A small air piston needs a ring that keeps its metal off the cylinder wall.

- Cylinder: anodised aluminium, 20 H9, lightly greased, piston speed up to 0.8 m/s.
- Seat on the piston: aluminium, 17 mm across and 4.1 mm long. One end is a flange 19.4 mm across; the other stays open until a ring magnet 19 mm across closes it.
- The 19.4 mm flange must not reach the wall, however the ring lies.
- The ring does not seal; lip seals elsewhere do that.
- It must stay free in the bore and on its seat from 0 to 60 °C. It is fitted at 20 °C.

The side load is only the weight of piston and rod, about 1 N. Quantity 1,500 a year.

Acetal runs well on anodised aluminium with little grease, and the load is tiny. At 1,500 a year the ring is turned, bored and parted from rod. Its seat is open at one end, so it can be a closed ring without a slit.

Acetal's swelling sets the outside diameter. From 20 to 60 °C the ring grows 19.85 × 110e-6 × 40 = 0.09 mm and the bore 0.02 mm. At 19.85 mm it starts with 0.15 mm of play and keeps 0.08 mm when hot.

The bore is 17.1 mm. In the cold it closes on the 17 mm seat by about 0.03 mm and stays free. A length of 4 mm leaves 0.1 mm between flange and magnet.

With all play to one side the piston moves 0.075 + 0.05 = 0.125 mm, less than half of the flange's 0.3 mm to the wall. Small chamfers ease the ring onto the seat and into the bore.

CAD program (FreeCAD, mm):

```python
"""Wear ring."""

import FreeCAD as App
import Part
from FreeCAD import Vector

LEAD_IN = 0.3
WEAR_RING_D, WEAR_RING_BORE, WEAR_RING_L = 19.85, 17.1, 4  # still free at 60 degrees C


def turned(profile):
    """Revolves (radius, z) corners about z."""
    points = [Vector(r, 0, z) for r, z in profile]
    section = Part.Face(Part.makePolygon(points + points[:1]))
    return section.revolve(Vector(0, 0, 0), Vector(0, 0, 1), 360)


def wear_ring_profile():
    r, c = WEAR_RING_D / 2, LEAD_IN
    return [(r, 0), (r, WEAR_RING_L - c), (r - c, WEAR_RING_L)]


bore_r = WEAR_RING_BORE / 2
result = turned([
    (bore_r, 0),
    *wear_ring_profile(),
    (bore_r + LEAD_IN, WEAR_RING_L),
    (bore_r, WEAR_RING_L - LEAD_IN),
])
Part.show(result)
```
